When a robotic mower docks, a wedge-shaped prong enters its charging mouth. One of these parts on each side carries 5 A from the prong to a cable.

Datum: the mouth's centreline, and a seat face behind the mouth's floor; forward is positive, mm.
- An M3 screw at 9.5 from the centreline clamps the part and a ring terminal against the seat from behind.
- The floor lies 4.5 to 6.5 forward. A slot through it, 4.4 wide and 16.6 high, is centred 19.6 from the centreline.
- The mouth's side wall stands 27 from the centreline at the floor, and 32 at 22 forward.
- Docked, the prong's tip is 8.5 forward and 20 from the centreline. From there its side opens at 30°.
- Contact force: at least 3 N, after thousands of dockings.
- The two sides must stay at least 8 apart.
- Wet grass and rain.
- 100,000 a year.

It has to be a spring and a conductor at once, so I stamp and bend it from 0.7 mm phosphor bronze and plate it with nickel against wet grass.

A flat foot, 11 mm long with a 3.3 mm hole, lies under the screw and ends 5 mm from the centreline. That leaves 10 mm between the two sides. From the foot a leaf 24 mm long and 16 mm wide rises through the slot, bent by 66°. It leans out 24° from the mouth's axis, less than the prong's 30°, so the prong touches it at its free end, where it is softest.

Docked, the prong spreads that end by about 1 mm. In 0.5 mm strip the leaf alone would have 3 × 110,000 × 0.167 / 24³ = 4 N/mm, but the 2 mm of bend and the 3.7 mm of foot up to the screw's head flex too, at levers of about 25 and 26.4 mm. Together they would have 110,000 × 0.167 / (24³ / 3 + 2 × 25² + 3.7 × 26.4²) = 2.2 N/mm, and press with only 2.2 N, 0.8 N less than they must. So the strip is 0.7 mm thick: the force grows with the cube of the thickness, to 6 N, and stays above 3 N even if the bend is a degree out, which moves the free end by 0.4 mm. The highest stress is about 125 MPa, low for spring bronze. The inside bend radius of 1.5 mm is twice the thickness.

The part in CadQuery (millimetres):

```python
"""Charging contact. The foot lies toward -x of the bend, the leaf rises from it.

x = 0, where the bend starts, is 16 from the mouth's centreline. z points forward, and the seat is at z = 0.7.
"""

import math
import cadquery as cq

SMALL_CLEAR = 3.3
CONTACT_X, CONTACT_T, CONTACT_W, CONTACT_LEAF, CONTACT_BEND = 16, 0.7, 16, 24, 66
CONTACT_SCREW_X = 9.5

CONTACT_FOOT, CONTACT_R = 11, 1.5


def leaf_point(radius, along):
    """A point on the leaf, radius from the bend's centre and along from the bend's end."""
    c, s = math.cos(math.radians(CONTACT_BEND)), math.sin(math.radians(CONTACT_BEND))
    return radius * s + along * c, CONTACT_R + CONTACT_T - radius * c + along * s


contact = (
    cq.Workplane("XZ")
    .moveTo(-CONTACT_FOOT, 0)
    .lineTo(0, 0)
    .tangentArcPoint(leaf_point(CONTACT_R + CONTACT_T, 0), relative=False)
    .lineTo(*leaf_point(CONTACT_R + CONTACT_T, CONTACT_LEAF))
    .lineTo(*leaf_point(CONTACT_R, CONTACT_LEAF))
    .lineTo(*leaf_point(CONTACT_R, 0))
    .tangentArcPoint((0, CONTACT_T), relative=False)
    .lineTo(-CONTACT_FOOT, CONTACT_T)
    .close()
    .extrude(CONTACT_W / 2, both=True)
    .copyWorkplane(cq.Workplane("XY", origin=(CONTACT_SCREW_X - CONTACT_X, 0, CONTACT_T)))
    .hole(SMALL_CLEAR)
)

result = contact
```
